The ankle motor of a small biped tilts the foot from side to side through this bracket. Its partner at the rear only carries weight. Datum: that roll axis, with y up and z forward from the ankle's middle. Sizes in mm.

- Horn: 20 across, outer face z 21.5, four 3.42 holes, 3.5 deep, on a 14 circle at 45°. The head of its own centre screw, 5.6 across, stands out to z 22.6. No screw can be reached on the axis once the shoe is on.
- The ankle's housing ends at z 17.5 and rolls ±30° behind the bracket.
- The sole's seat is at y -26.4. Two 2 mm screws come up through it at x ±8, z 21, and enter by 6.4.
- The edge of the shoe's opening is at z 26 and, on the side toward the other foot, 14.6 from the axis.
- Loads: the motor's 1.9 N m at stall; 23 N when the robot stands on one foot.
- 20,000 a year serve left and right feet.

There are only 8.5 mm between housing and shoe, and the whole roll torque has to pass through them. I use a hollow PC-ABS moulding from z 18.3 to 25.5, with 2 mm walls. That leaves 0.8 mm to the housing and 0.5 mm to the shoe.

Four pegs press into the horn, 0.08 tight, and drive the foot, so the bracket itself needs no screw on the axis. At stall each takes 68 N, so they stand on oblong posts.

The foot is 28 mm wide and flat, to resist tipping on the sole. If the two screws took the torque alone, 16 mm apart, each would see 1.9 N m / 16 mm = 119 N. Their pilots are therefore 8 mm deep, in solid blocks that join the outer wall. A slide from below forms them.

The shape is symmetrical about the axis, so one mould serves both feet.

The model, in CadQuery:

```python
"""Front foot bracket."""

import math
import cadquery as cq

FOOT_Z = 31
WALL = 2
DRAFT = 1
FINE_DRAFT = 0.6  # posts, screw blocks and the foot
FORK = 18.3  # inner face of a cheek
CHEEK = 25.5  # outer face of a cheek
BEYOND = 70  # well past the outer face
PILOT = 1.6
FLOOR = 1.6  # under a screw's head
HORN_OUT = 21.5
PEG_CIRCLE, PEG_D = 14, 3.5
POST_W, POST_L = 4, 6  # under a peg, across and along its circle
BRACKET_R, BRACKET_SCREW = 14, (8, 21)
PAD_T = 1
SOLE_TOP = PAD_T + WALL
BRACKET_FOOT = SOLE_TOP + FLOOR - FOOT_Z


def slope(degrees):
    return math.tan(math.radians(degrees))


def outline(x0, x1, y0, y1, low, high, z, grow=0.0):
    """A rectangle at z, moved outward by grow; low and high round its corners at y0 and y1."""
    x0, x1, y0, y1 = x0 - grow, x1 + grow, y0 - grow, y1 + grow
    low, high = low + grow, high + grow
    return (
        cq.Workplane("XY", origin=(0, 0, z))
        .moveTo(x0 + low, y0)
        .lineTo(x1 - low, y0)
        .tangentArcPoint((low, low))
        .lineTo(x1, y1 - high)
        .tangentArcPoint((-high, high))
        .lineTo(x0 + high, y1)
        .tangentArcPoint((-high, -high))
        .lineTo(x0, y0 + low)
        .tangentArcPoint((low, -low))
        .close()
        .val()
    )


def prism(corners, z0, z1, grow=0.0, draft=DRAFT):
    """That outline at z0, drawn to z1 and narrowing by the draft (a negative one widens)."""
    bottom = outline(*corners, z0, grow)
    top = outline(*corners, z1, grow - (z1 - z0) * slope(draft))
    return cq.Workplane(obj=cq.Solid.makeLoft([bottom, top], True))


def bracket_skin(inset=0.0):
    corners = (-BRACKET_R, BRACKET_R, BRACKET_FOOT - 12, BRACKET_R, 6, BRACKET_R - 0.2)
    bracket = (
        prism(corners, FORK - bool(inset), CHEEK - inset, -inset, 2)
        .faces(">Z")
        .edges()
        .fillet(4 - inset)
    )
    foot = BRACKET_FOOT + inset
    above_foot = (
        cq.Workplane("YZ")
        .polyline([
            (foot, FORK - 2),
            (30, FORK - 2),
            (30, BEYOND),
            (foot + (BEYOND - FORK + 2) * slope(FINE_DRAFT), BEYOND),
        ])
        .close()
        .extrude(30, both=True)
    )
    return bracket.intersect(above_foot)


def peg_post():
    """A peg on its oblong post, which bears the servo's stall torque."""
    r = PEG_CIRCLE / 2
    post = prism(
        (r - POST_W / 2, r + POST_W / 2, -POST_L / 2, POST_L / 2, 1.9, 1.9),
        HORN_OUT, CHEEK + 6, draft=-FINE_DRAFT,
    )
    # Fits a hole in a horn, and so has no draft.
    tip = FORK + 0.05
    peg = (
        cq.Workplane("XY", origin=(r, 0, tip))
        .circle(PEG_D / 2)
        .extrude(HORN_OUT + 1 - tip)
        .faces("<Z")
        .chamfer(0.3)
    )
    return post.union(peg)


x, z = BRACKET_SCREW

# the hollow, less the posts and screw blocks that stand in it
hollow = bracket_skin(WALL)
post = peg_post()
for k in range(4):
    hollow = hollow.cut(post.rotate((0, 0, 0), (0, 0, 1), 45 + 90 * k))
for u in (-x, x):
    hollow = hollow.cut(
        prism((u - 2, u + 2, BRACKET_FOOT - 1, BRACKET_FOOT + 9.5, 1, 1), FORK - 2, 30, draft=-FINE_DRAFT)
    )

pilots = (
    cq.Workplane("XZ", origin=(0, BRACKET_FOOT - 1, 0))
    .pushPoints([(-x, z), (x, z)])
    .circle(PILOT / 2)
    .extrude(-9)
)

result = bracket_skin().cut(hollow).cut(pilots)
```
